A saw's iron table has a long opening beside the blade. A replaceable strip must narrow it, so that offcuts do not drop in and the work is supported close to the cut.

Measured from the blade's middle plane:
- The table has a recess 4 mm deep, 461 mm long, ending 33 mm out with 6 mm corner radii. Its seat runs from 13 to 33 mm; nearer the blade it is open below.
- Four M5 threads lie 21 mm out, at 38, 158, 278 and 398 mm from the recess's outfeed end. Seen along the feed, the recess is to the right of the blade.
- The teeth cut 3.2 mm wide. The blade tilts up to 45° over the strip, about the line where its middle plane meets the table top. Keep at least 2 mm to the teeth.
- Nothing may stand above the table. A hand or a board may press 200 N on the free edge.

A slip may bring the teeth into the strip. Quantity: 600 a year.

Carbide teeth chip on steel but cut aluminium, so the strip is 6061-T6, laser-cut from 4 mm plate to fill the recess. Rolled plate can be about 0.1 mm over its size, and a strip left as rolled then stands that much above the table. So it is milled on the underside to 3.9 ± 0.05 mm, and its top lies 0.05 to 0.15 mm below the table's.

Its free edge lies 6 mm from the blade's middle plane. Upright, that leaves 4.4 mm to the teeth. At 45° the blade leans over the edge. With the thickest strip, whose top is 0.05 mm below the table's, the gap shrinks to 6.05/√2 - 1.6 = 2.7 mm. An edge 1 mm closer would leave 1.97 mm and miss the limit.

The strip overhangs its seat by 7 mm. If only 30 mm of its length shares the 200 N, the bending stress is about 18 MPa.

It is 460.4 mm long and 26.7 mm wide, with 0.3 mm of clearance at both ends and the back, and 6 mm radii in the two corners that enter the recess. Four countersunk holes keep the screw heads below the surface. The countersinks leave 1.25 mm of straight hole under them.

CAD program (build123d, mm):

```python
"""Throat strip. The blade's middle plane is at y = 21, the table top at z = 0 and the recess's outfeed end at x = -262."""

import math
from functools import cache
from build123d import *

THROAT_X, THROAT_Y, STRIP_T = (-262, 199), (27, 54), 4  # the last is the recess's depth
STRIP_TOP = -0.1  # the strip is milled to 3.9 on its underside, so that it never stands above the table
STRIP_SCREWS = [(x, 42) for x in (-224, -104, 16, 136)]
X, Y, Z = Vector(1, 0, 0), Vector(0, 1, 0), Vector(0, 0, 1)
AXES = {"x": X, "y": Y, "z": Z}
ADD = Mode.ADD
CUT = Mode.SUBTRACT


def across(axis, at):
    return {"x": Plane.YZ.offset(at), "y": Plane.XZ.offset(-at), "z": Plane.XY.offset(at)}[axis]


def pull(sketch, axis, start, end, mode):
    extrude(sketch.sketch, amount=end - start, dir=AXES[axis], mode=mode)


def outline(corners):
    """A face from corners (u, v), or (u, v, radius) where they are rounded."""
    if sum(a[0] * b[1] - b[0] * a[1] for a, b in zip(corners, [*corners[1:], corners[0]])) < 0:
        corners = corners[::-1]
    points, turns = [Vector(*c[:2]) for c in corners], []
    for k, corner in enumerate(corners):
        here = points[k]
        if len(corner) == 2 or not corner[2]:
            turns.append([here])
            continue
        back, ahead = (points[k - 1] - here).normalized(), (points[(k + 1) % len(points)] - here).normalized()
        half = math.acos(back.dot(ahead)) / 2
        reach, rise = corner[2] / math.tan(half), corner[2] / math.sin(half) - corner[2]
        turns.append([here + back * reach, here + (back + ahead).normalized() * rise, here + ahead * reach])
    edges = []
    for turn, following in zip(turns, [*turns[1:], turns[0]]):
        if len(turn) == 3:
            edges.append(Edge.make_three_point_arc(*turn))
        if (turn[-1] - following[0]).length > 1e-6:
            edges.append(Edge.make_line(turn[-1], following[0]))
    return Face(Wire(edges))


def prism(axis, corners, start, end, mode=ADD):
    face = outline(corners)
    with BuildSketch(across(axis, start)) as sketch:
        add(face)
    pull(sketch, axis, start, end, mode)


def boss(axis, centres, d, start, end, mode=ADD):
    with BuildSketch(across(axis, start)) as sketch:
        with Locations(*(centres if isinstance(centres, list) else [centres])):
            Circle(d / 2)
    pull(sketch, axis, start, end, mode)


def holes(axis, centres, d, start, end):
    boss(axis, centres, d, start, end, CUT)


def countersunk(axis, centres, d, head, start, end):
    holes(axis, centres, d, start, end)
    for at in centres:
        add(Solid.make_cone(head / 2, 0, head / 2, Plane(across(axis, start).from_local_coords(at), z_dir=AXES[axis] * (end - start))), mode=CUT)


SINKS = {5: 11.3, 6: 13.5, 8: 18}


@cache
def make_throat_strip():
    x0, x1, (y0, y1) = THROAT_X[0] + 0.3, THROAT_X[1] - 0.3, THROAT_Y
    with BuildPart() as p:
        prism("z", [(x0, y0), (x1, y0), (x1, y1 - 0.3, 6), (x0, y1 - 0.3, 6)], -STRIP_T, STRIP_TOP)
        countersunk("z", STRIP_SCREWS, 6, SINKS[5], STRIP_TOP, -STRIP_T)
    return p.part


result = make_throat_strip()
```
